- Holds the collar of a gas tube down in a heater block, so that the tube carries the whole gauge.
- Datum: the collar's top face, on the axis. The collar is 16 mm across with flats 13 apart, facing ±X.
- A 5.7 mm neck rises from it to a 38 mm cell that is already welded on. There is 5.5 mm of free height over the datum.
- The block has a 32 mm round well with its floor 0.5 below the datum, and a slot 6 wide that leaves the well along +Y to radius 27.
- Two M3 screws come up through the block at Y ±11.6 and reach 4.5 above the datum.
- Worst load: 100 N sideways on the gauge, 87 above the datum, any direction.
- About 100 °C, dry. 3,000 a year.

The welded cell rules out a closed ring, so this is a horseshoe that slides in from the side. Its 8 mm slot clears the 5.7 mm neck.

Tipping over the collar's flats, the push asks for 100 × 87 / 6.5 = 1,340 N of clamping. I plan 1,000 N in each screw. Each acts about 5.6 mm outside the contact with the collar, so the bridge behind the slot, 11.5 mm wide, bends with 5,600 N·mm. At 5 mm thickness that is 117 MPa. A 3 mm plate would see 325 MPa, over the 205 MPa yield of 304.

The 5 mm also gives the screws 4.5 mm of thread in the plate itself, so no nuts are needed where no spanner reaches.

A flat plate of this shape is laser cut, then tapped. The disc is 31 mm across for the 32 mm well. A tongue 5.7 mm wide lies in the block's slot and keeps the tapped holes over the screws.

CAD program (OpenSCAD, mm):

```openscad
// Tube clamp. A horseshoe that two screws draw onto the tube's collar

$fn = 96;

CLAMP_D = 31;
CLAMP_T = 5;
CLAMP_SLOT = 8;
CLAMP_HOLES = [[0, -11.6], [0, 11.6]];
TONGUE_W = 5.7;
TONGUE_L = 26;
M3 = 3;
CORNER_R = 1;
eps = 0.01;

// Holes along Z through the clamp.
module holes(places, d) {
    for (p = places)
        translate([p[0], p[1], -eps])
            cylinder(d = d, h = CLAMP_T + 2 * eps);
}

module tongue() {
    offset(r = CORNER_R) offset(delta = -CORNER_R)
        translate([-TONGUE_W / 2, 0])
            square([TONGUE_W, TONGUE_L]);
}

module clamp_plan() {
    difference() {
        // Fillets where the tongue meets the disc
        offset(r = -CORNER_R) offset(delta = CORNER_R)
            union() {
                circle(d = CLAMP_D);
                tongue();
            }
        hull() {
            circle(d = CLAMP_SLOT);
            translate([CLAMP_D / 2, 0]) circle(d = CLAMP_SLOT);
        }
    }
}

module clamp() {
    difference() {
        linear_extrude(height = CLAMP_T) clamp_plan();
        holes(CLAMP_HOLES, M3);
    }
}

clamp();
```
